Each of four motor drivers has a power bridge that must be kept cool. In hover I expect 70 W of loss, with air drawn down past it at about 6 m/s toward the rotor, at up to 35 °C.

The bridge has a flat base 79 mm wide and 70 mm high, and two M4 screws 95 mm apart on its horizontal centreline. Take the midpoint of those screws as datum. Your part stands between the bridge and an upright 1 mm housing sheet, and is screwed to that sheet with M4 × 8 screws from outside. You choose their places.

Room round the datum: 57 mm down to an arm, 62 mm up, 76 mm toward the motor and 73 mm away from it. From sheet to bridge you may use 35 mm.

The air comes from above, so the fins should run upright and be open at both ends. A stock finned profile in 6063-T6, sawn to 100 mm, gives that with no tooling for four pieces.

The section is 130 mm wide and 24 mm deep, with a 6 mm base and twelve fins 1.5 mm thick at 9.5 mm. The channels offer about 0.056 m². At roughly 30 W/m²K, 70 W warms it by 70 / (30 × 0.056) = 42 K, so it reaches about 77 °C on a hot day. That estimate needs a test run.

The fins' tips face the sheet, which closes the channels except at its air slots. The outer walls are 8 mm thick, so that they can take four M4 threads 12 mm deep, at ±61 and ±35 mm. The bridge's two threads go through the 6 mm base at ±47.5 mm. Each comes out midway between two fins, so the tap cuts neither.

CAD program (CadQuery, mm):

```python
"""Heat sink."""

import cadquery as cq

SIDES = (1, -1)  # signs of mirrored places, across and up
SINK = (130, 24, 100)
SINK_BASE = 6
SINK_END = 8
FINS = 12
FIN_T = 1.5
FIN_PITCH = 9.5
SINK_PITCH = 70
SINK_SCREWS = [(a * (SINK[0] - SINK_END) / 2, b * SINK_PITCH / 2) for a in SIDES for b in SIDES]
BRIDGE_PITCH = 95


def sink_section():
    """A stock finned profile; the tips of its fins lie at y = 0."""
    half, height, root = SINK[0] / 2, SINK[1], SINK[1] - SINK_BASE
    fins = [(k - (FINS - 1) / 2) * FIN_PITCH for k in range(FINS)]
    comb = [p for x in fins for p in ((x - FIN_T / 2, root), (x - FIN_T / 2, 0), (x + FIN_T / 2, 0), (x + FIN_T / 2, root))]
    return [(-half, height), (-half, 0), (SINK_END - half, 0), (SINK_END - half, root), *comb, (half - SINK_END, root), (half - SINK_END, 0), (half, 0), (half, height)]


SINK_THREAD = (4, 12)


def make_heat_sink():
    body = cq.Workplane("XY").polyline(sink_section()).close().extrude(SINK[2] / 2, both=True)
    screws = cq.Workplane("XZ").pushPoints(SINK_SCREWS).circle(SINK_THREAD[0] / 2).extrude(-SINK_THREAD[1])
    bridge = (
        cq.Workplane("XZ", origin=(0, SINK[1], 0))
        .pushPoints([(side * BRIDGE_PITCH / 2, 0) for side in SIDES])
        .circle(SINK_THREAD[0] / 2)
        .extrude(SINK_BASE)
    )
    return body.cut(screws).cut(bridge)


result = make_heat_sink()
```
